The horizontal leg of an antenna scanner's arm is bare aluminium tube and would reflect the signal. Its underside needs covering. Lengths run from the leg's outer end.

- Leg: 120 mm wide underside, 580 mm long, flat and painted.
- Both sides already carry absorber 6 mm thick, flush with the underside.
- Two brackets on the leg's sides, 120 mm apart, reach below it from 508 mm on.
- Cables leave through a rubber grommet on the centreline at 460 mm; its collar is 29 mm across.
- The arm turns right over at 10°/s, so the cover must hold in any position.
- It must be replaceable without tools for shaping.
- Five a year, dry indoor air.

Flat lossy foam, cut to a strip and glued on, covers the tube without any fixing that would itself reflect. Five a year do not justify a cutting die, so it is cut singly from sheet.

The strip is 132 mm wide: the 120 mm leg plus 6 mm for the absorber on each side. That closes the lower corners, where a strip as wide as the leg would leave the side pieces' edges open. At 507 mm, 1 mm short of the brackets, it narrows to a tongue 118 mm wide, which runs on between them to the leg's end at 580 mm, with 1 mm of play on each side. A strip that stopped at the brackets would leave the last 73 mm of the underside bare, where the tube would still reflect.

A 31 mm hole at 460 mm clears the grommet's collar by 1 mm all round, so the foam lies flat and the cables do not rub on it. From the hole a knife slit, drawn 0.5 mm wide, runs through 104.5 mm of foam to the tongue's end. With a closed hole a new strip would not go on without unplugging the cables. Each strip is slit when it is cut from the sheet, so that it slips round them and needs no knife at the scanner; the glue then holds both edges of the slit. Beside the hole 50.5 mm of foam stays whole on each side, enough not to tear in handling. The thickness is 15 mm. Glue over the whole face carries the light strip when the leg is overhead or underneath.

CAD program (CadQuery, mm):

```python
"""Leg under absorber. The leg's outer end is at y = -65; the face at z = 15 is glued to the leg."""

import cadquery as cq

ARM_Y = -615
LEG, LEG_Y, LEG_EXIT = (120, 120, 4), (-680, -100), -220
LEG_GROMMET = (25, LEG[2])
LEG_FOAM = 15
LEG_SIDE_FOAM = 6
LEG_SLIT = 0.5  # a knife cut, drawn this wide
CHEEK_Y = -118
CHEEK = [(-32, 60), (-32, -40), (-54, -62), (-54, -190), (-36, -245), (40, -245), (40, 60)]


def block(width, y, height):
    """A box on z = 0, centred across x, between a pair of limits in y."""
    low, high = y
    return cq.Workplane("XY", origin=(0, low, 0)).box(width, high - low, height, centered=(True, False, False))


LEG_FOAM_END = CHEEK_Y + min(y for y, _ in CHEEK) - 1


def make_leg_under_absorber():
    strip = block(LEG[1] + 2 * LEG_SIDE_FOAM, (LEG_Y[0] - ARM_Y, LEG_FOAM_END - ARM_Y), LEG_FOAM)
    tongue = block(LEG[1] - 2, (LEG_FOAM_END - ARM_Y, LEG_Y[1] - ARM_Y), LEG_FOAM)  # the tongue between the brackets
    hole = cq.Workplane("XY", origin=(0, LEG_EXIT - ARM_Y, 0)).circle((LEG_GROMMET[0] + 6) / 2).extrude(LEG_FOAM)
    slit = block(LEG_SLIT, (LEG_EXIT - ARM_Y, LEG_Y[1] - ARM_Y), LEG_FOAM)  # it lets the strip slip round the cables
    return strip.union(tongue).cut(hole).cut(slit)


result = make_leg_under_absorber()
```
